Design the upper part of a window robot's water tank, for at least 50 ml in any attitude. A separate floor, 2 mm thick, will close it at z 20.5. Datum: robot centre, z from the glass, front at -y.

- Spray: axis at x 0, z 30.5. A mesh disc 16 x 0.7 lies between two rings squeezed to 1.7 each. A plate at y -109.3 clamps them, with 2.2 mm screws at x ±13. The disc's lead leaves upward. A 6 mm wick, 35 long, feeds it from inside. Across its rear end stands a felt mat 106 x 21 x 3, centred at x 37.5, from y -71.9 to -68.9, which gathers the water in any attitude. A 5 mm spring behind presses on both, ending at y -59.4. Wick and spring lie in cradles on the floor, at y -76.9 and -63.9.
- Filling: a soft plug for a mouth 30 x 13, radius 3.5, at x 75, y -75. It seals at z 55.5. A foam ring under the deck needs the mouth's edge at z 58.6.
- Room: x -20 to 97, y -94 to -63, up to z 47 except at the mouth; within x ±20 forward to the plate; within x ±9 back to y -52.

Air must replace the water used. 30,000 a year.

The room is an L with a pocket behind the wick, and the tank fills it. With 2 mm walls the inside covers about 3,040 mm² and is 21 mm high, which gives roughly 60 ml.

I mould it in ABS, open at the bottom. The flat 2 mm rim can be welded to an ABS floor, so no seal is needed there. Walls lean by 1° for release.

The filler neck narrows upward, so the same core forms tank and neck, and it is exactly 30 x 13 mm at its edge. A slide from the front forms the spray seat: a bore about 16.7 mm wide and 4.1 mm deep, which is the height of disc and squeezed rings. A notch at its top lets the lead out. Two bosses beside it take the plate's screws.

Two ribs under the roof keep wick and spring from lifting when the robot hangs upside down. A 2 mm hole in the roof is meant for a water-repellent breather patch.

CAD program (build123d, mm):

```python
"""Tank."""

import math
from build123d import *

WALL = 2
RIB = 1.3
DRAFT = 1
RIB_DRAFT = 0.6
SMALL_L = 6.5
SMALL_PILOT = 1.75
SMALL_BOSS = 4.8
PLUG_AT = (75, -75)
NOZZLE_Z = 30.5
DISC_D = 16
DISC_T = 0.7
SEAL_SQUEEZED = 1.7
RETAINER_Y = -109.3
RETAINER_T = 1.5
RETAINER_SCREW_X = 13
DISC_Y = RETAINER_Y + SEAL_SQUEEZED
SEAT_Y = DISC_Y + DISC_T + SEAL_SQUEEZED
SEAT_D = 19.4
TANK_LEFT, TANK_RIGHT, TANK_FRONT, TANK_BACK, TANK_NOSE = -19, 94, -92, -65, -104  # holds 60 ml
TANK_Z, TANK_TOP = 18.5, 43.5
TANK_BAY = (7.5, -54)  # half width and back of the room for the wick's spring
MOUTH = (30, 13, 3.5)
NECK_Z = 58.6
BREATHER_AT = (20, -78)
BREATHER_HOLE = 2
WICK_D = 6
WICK_L = 35
MAT_SIZE = (106, 21, 3)
MAT_Y = DISC_Y + DISC_T + WICK_L + MAT_SIZE[2]
WICK_SPRING_D = 5
CRADLES = [(MAT_Y - 8, WICK_D), (MAT_Y + 5, WICK_SPRING_D)]  # place, and diameter of what lies in each
ON = (Align.CENTER, Align.CENTER, Align.MIN)
UNDER = (Align.CENTER, Align.CENTER, Align.MAX)
CUT = Mode.SUBTRACT


def lean(height, draft=DRAFT):
    return abs(height) * math.tan(math.radians(draft))


def grown(size, by):
    return size[0] + 2 * by, size[1] + 2 * by, size[2] + by


def rounded(z, width, length, radius=0, at=(0, 0)):
    with BuildSketch(Plane.XY.offset(z)) as outline:
        with Locations(at):
            RectangleRounded(width, length, radius) if radius > 0 else Rectangle(width, length)
    return outline.sketch


def cornered(corners, plane=Plane.XY):
    """An outline through corners (x, y, radius)."""
    with BuildSketch(plane) as outline:
        with BuildLine():
            Polyline(*[c[:2] for c in corners], close=True)
        make_face()
        for x, y, radius in corners:
            if radius:
                fillet(outline.vertices().sort_by_distance((x, y, 0))[0], radius)
    return outline.sketch


def drafted(outline, height, draft=DRAFT):
    """A level outline drawn up, or down if the height is negative, narrowing as it goes."""
    face = outline.face()
    solid = Solid.extrude_taper(face, (0, 0, abs(height)), draft)
    return solid if height > 0 else solid.mirror(Plane.XY.offset(face.center().Z))


def block(size, root, tip, at=(0, 0), draft=DRAFT):
    """A block of size (width, length, radius) at the height root, which narrows toward the height tip."""
    return drafted(rounded(root, *size, at=at), tip - root, draft)


def ribs(places, root, tip, mode=Mode.ADD):
    """Square-ended ribs and pads, each (x, y, width, length)."""
    add([block((width, length, 0), root, tip, (x, y), RIB_DRAFT) for x, y, width, length in places], mode=mode)


def cones(spots, z0, z1, d0, d1, mode=Mode.ADD):
    (low, d_low), (high, d_high) = sorted([(z0, d0), (z1, d1)])
    with Locations(*[(x, y, low) for x, y in spots]):
        Cylinder(d0 / 2, high - low, align=ON, mode=mode) if d0 == d1 else Cone(d_low / 2, d_high / 2, high - low, align=ON, mode=mode)


def holes(spots, z0, z1, d):
    cones(spots, z0, z1, d, d, CUT)


def facing_front(y, z=0):
    """A plane across the robot whose normal points to the nozzle's side."""
    return Plane((0, y, z), x_dir=(1, 0, 0), z_dir=(0, -1, 0))


def tank_outline(z, inset=0):
    left, right, front, back, nose = TANK_LEFT + inset, TANK_RIGHT - inset, TANK_FRONT + inset, TANK_BACK - inset, TANK_NOSE + inset
    r = 4 - inset
    half, end = TANK_BAY[0] - inset, TANK_BAY[1] - inset
    bay = [(half, back, 2 + inset), (half, end, r), (-half, end, r), (-half, back, 2 + inset)]
    return cornered([(left, nose, r), (-left, nose, r), (-left, front, 2 + inset), (right, front, r), (right, back, r), *bay, (left, back, r)], Plane.XY.offset(z))


def wick_hole():
    return Solid.make_cone(WICK_D / 2 + 0.05, WICK_D / 2 + 0.25, 10, facing_front(RETAINER_Y + 10, NOZZLE_Z))


rim = TANK_Z + WALL
slim = lean(TANK_TOP - rim)
with BuildPart() as tank:
    loft([tank_outline(rim), tank_outline(TANK_TOP, slim)], ruled=True)
    with Locations(facing_front(TANK_NOSE + 1, NOZZLE_Z)):  # the atomiser's seat and the retainer's bosses
        Cone(SEAT_D / 2 + 0.15, SEAT_D / 2, TANK_NOSE + 1 - RETAINER_Y, align=ON)
        with GridLocations(2 * RETAINER_SCREW_X, 0, 2, 1):
            Cone(SMALL_BOSS / 2 + 0.1, SMALL_BOSS / 2, TANK_NOSE + 1 - RETAINER_Y, align=ON)
    add(block(grown(MOUTH, 1.9), TANK_TOP, NECK_Z, PLUG_AT, RIB_DRAFT))
    loft([tank_outline(rim, WALL), tank_outline(TANK_TOP - WALL, WALL + slim)], ruled=True, mode=CUT)
    add(block(grown(MOUTH, lean(NECK_Z - TANK_TOP + WALL, RIB_DRAFT)), TANK_TOP - WALL, NECK_Z, PLUG_AT, RIB_DRAFT), mode=CUT)
    with Locations(facing_front(RETAINER_Y, NOZZLE_Z)):
        Cone(DISC_D / 2 + 0.3, DISC_D / 2 + 0.4, SEAT_Y - RETAINER_Y, align=UNDER, mode=CUT)
        with Locations((0, SEAT_D / 2 - 1)):
            Box(2.4, 3, 3, align=UNDER, mode=CUT)  # way for the atomiser's lead
        with GridLocations(2 * RETAINER_SCREW_X, 0, 2, 1):
            Cylinder(SMALL_PILOT / 2, SMALL_L - RETAINER_T + 0.6, align=UNDER, mode=CUT)
    add(wick_hole(), mode=CUT)
    for y, d in CRADLES:  # keep wick and spring in their cradles
        ribs([(0, y, RIB, 5)], TANK_TOP - WALL, NOZZLE_Z + d / 2 + 0.4)
    holes([BREATHER_AT], TANK_TOP - WALL, TANK_TOP, BREATHER_HOLE)

result = tank.part
```
